The door of a gas and control box in a cleanroom, opened only for service, with a tool. It swings 180 degrees.

Origin: middle of the box opening's front plane; depth is outward.

- The box frame is 630 wide and 405 high outside. A foam gasket, 9 wide and 3 thick, lies on it, 3 in from the edge. It must be squeezed to 2, which takes about 90 N in all.
- Two hinges on the near side face, 40 high, centred 129 above and below the middle. Their pin is 1 outward; the door's leaf reaches from 2 to 21 outward. M4 screws at 13.5 outward, 116.5 and 141.5 above and below the middle.
- A cam latch, 19 in diameter with flats 16 apart, 273 toward the far side at mid height. Its body is 22 long, and its cam closes behind the frame's 1.2 mm lip.
- Stiffeners, a hinge bar and two sealing strips are welded in later.
- 300 a year; wiped clean, no sharp edges.

A flat sheet would bow away from the gasket, so the door is a shallow pan: 1.2 mm stainless 304, laser cut, with all four edges folded back.

The depth is 19. With the 2 mm gasket gap, the face then lies 21 outward, level with the end of the hinge leaf. It also suits the latch: face to back of the frame's lip is 19 + 2 + 1.2 = 22.2, just past the end of the 22 mm body, where the cam sits.

The two upright edges turn inward again by 12 to press on the gasket. The top and bottom edges stop 1.2 short, so that the separate strips can close the sealing face flush. Lips folded on all four sides would have to be mitred to clear each other in the corners.

Folding leaves the four corners of the pan open: 1.7 between the folded edges, and 1.2 between each end of an upright lip and the top or bottom edge. Left so, both gaps would lead round the gasket, and their bare sheet corners could cut a hand or catch a cloth. So each corner is TIG-welded shut with filler once the strips are in. The weld is dressed smooth outside, and flush on the sealing face, as the gasket presses only 0.6 from the lip's end. The model shows the pan as folded, before this weld.

The latch hole is 19.2 with flats 16.2 apart, which keeps the body from turning. Four 4.5 mm holes in the near edge take the hinge screws.

The model, in FreeCAD:

```python
"""Door. Its face is x = 0; all four edges are folded back, and the two upright ones inward, onto the gasket."""

import FreeCAD as App
import Part
from FreeCAD import Vector

CART_D = 630
BOX_T = 1.2
BOX_FRONT = 345
BOX_HALF = CART_D / 2
BOX_H = 405
DOOR_LIP = 12
DOOR_GAP, DOOR_DEEP = 2, 19
DOOR_X = BOX_FRONT + DOOR_GAP + DOOR_DEEP  # its face as mounted: like BOX_FRONT and HINGE_X, counted from the middle of the whole product
HINGE_HOLES = 25
HINGE_SPAN = 258
HINGE_X = BOX_FRONT + DOOR_GAP / 2
HINGE_SCREW_ZS = [(a * HINGE_SPAN + b * HINGE_HOLES) / 2 for a in (-1, 1) for b in (-1, 1)]  # from the box's middle
LATCH_Y = 273
LATCH_D = 19
LATCH_FLATS = 16
UP = Vector(0, 0, 1)
ACROSS = Vector(0, 1, 0)


def block(x0, x1, half_y, half_z):
    """A box from x0 to x1, centred in y and z."""
    return Part.makeBox(x1 - x0, 2 * half_y, 2 * half_z, Vector(x0, -half_y, -half_z))


def rounded(box, way, r, x_min=-DOOR_DEEP):
    """A box with its edges along this way rounded, from x_min forward."""
    edges = [e for e in box.Edges
             if e.tangentAt(e.FirstParameter).cross(way).Length < 1e-6 and e.CenterOfMass.x > x_min - 1e-6]
    return box.makeFillet(r, edges)


bend = 2 * BOX_T
half_h = BOX_H / 2 - bend
half_w = BOX_HALF - bend

# face with the upright edges, folded back and inward
sides = rounded(block(-DOOR_DEEP, 0, BOX_HALF, half_h), UP, bend)
sides = sides.cut(rounded(block(BOX_T - DOOR_DEEP, -BOX_T, BOX_HALF - BOX_T, half_h), UP, BOX_T))
sides = sides.cut(block(-DOOR_DEEP, -DOOR_DEEP / 2, BOX_HALF - DOOR_LIP, half_h))

# face with the top and bottom edges, folded back
ends = rounded(block(BOX_T - DOOR_DEEP, 0, half_w, BOX_H / 2), ACROSS, bend, -bend)
ends = ends.cut(rounded(block(BOX_T - DOOR_DEEP, -BOX_T, half_w, BOX_H / 2 - BOX_T), ACROSS, BOX_T, -bend))

door = sides.fuse(ends).removeSplitter()  # as folded: the open corners are TIG-welded shut and dressed once the strips are in

# latch hole with two flats
flats = LATCH_FLATS + 0.2
latch = Part.makeCylinder(LATCH_D / 2 + 0.1, BOX_T, Vector(-BOX_T, LATCH_Y, 0), Vector(1, 0, 0))
latch = latch.common(Part.makeBox(BOX_T, 2 * LATCH_D, flats, Vector(-BOX_T, LATCH_Y - LATCH_D, -flats / 2)))
door = door.cut(latch)

# hinge screws
for z in HINGE_SCREW_ZS:
    at = Vector(HINGE_X + HINGE_HOLES / 2 - DOOR_X, -BOX_HALF, z)
    door = door.cut(Part.makeCylinder(4.5 / 2, 2 * BOX_T, at, ACROSS))

result = door
Part.show(result)
```
